- A ring that spins with a pump's shaft and throws oil off before it reaches the shaft seal. Four per pump, 1,200 a year.
- Shaft: 17 mm, 5,000 rpm.
- Lengths run outward from the housing's end face. A seal sleeve, 22 mm across, ends at 18.5 mm. The next piece starts at 21.5 mm: a bearing's inner ring, 22.8 mm across, or a 23 mm shim before it.
- A shaft nut clamps this stack. At one end of the shaft its length sets a running gap of 0.08 mm between rotor and housing.
- Standing still around it: the seal's face at 17.5 mm, a 32 mm bore, and the bearing's outer ring, 30 mm inside, from 21.5 mm at the nearest.
- At the gear end a drain slot opens in the bore's floor from 18 mm on.
- PFPE oil or grease, damp gas, an estimated 100 °C.

The ring has two jobs: to fling oil, and to pass the nut's clamping force on without upsetting a 0.08 mm gap. It is 3 mm long, and both faces are ground, because any error in length shifts the rotor or has to be shimmed out.

A rim 30 mm across and 1 mm thick does the flinging. At its edge oil feels 0.015 × 524² = 4,100 m/s², some 420 times its weight. The rim clears the seal's face and the bore by 1 mm each and stands over the drain slot, so the oil has a way out.

Behind the rim the ring slopes down to a 22 mm hub. The hub bears on the inner ring or shim alone and stays clear of the bearing's still parts. The 17.1 mm bore slides over the shaft.

I turn it from 303 bar, which cuts freely and needs no plating against damp gas.

CAD program (build123d, mm):

```python
"""Deflector. z = 0 is its face on the seal sleeve, 18.5 out from the housing's end face; z runs on outward."""

from build123d import *

PLATE_T = 32
JOURNAL_D = 17
BEARING_W = 10
SLEEVE_D = 22
DEFLECTOR_AT = 18.5
SHIM, NIP = 0.7, 0.2  # the shim lies between this ring and the gear end's bearing, which stands proud of its 32 mm plate by the nip
RETAINER_AT = PLATE_T + NIP
FIXED_AT = RETAINER_AT - BEARING_W
FLOATING_AT = FIXED_AT - SHIM


def outline(plane, *points):
    """A polygon; a third number rounds that corner."""
    with BuildSketch(plane) as sketch:
        Polygon(*[p[:2] for p in points], align=None)
        for u, v, r in (p for p in points if len(p) > 2):
            fillet(sketch.vertices().sort_by_distance((u, v, 0))[0], r)
    return sketch.sketch


def turned(*points, mode=Mode.ADD):
    """Revolves a profile of radius and height about z."""
    revolve(outline(Plane.XZ, *points), Axis.Z, mode=mode)


r, high = (JOURNAL_D + 0.1) / 2, FLOATING_AT - DEFLECTOR_AT
with BuildPart() as deflector:
    turned((r, 0), (15, 0), (15, 1), (SLEEVE_D / 2, 2), (SLEEVE_D / 2, high), (r, high))

result = deflector.part
```
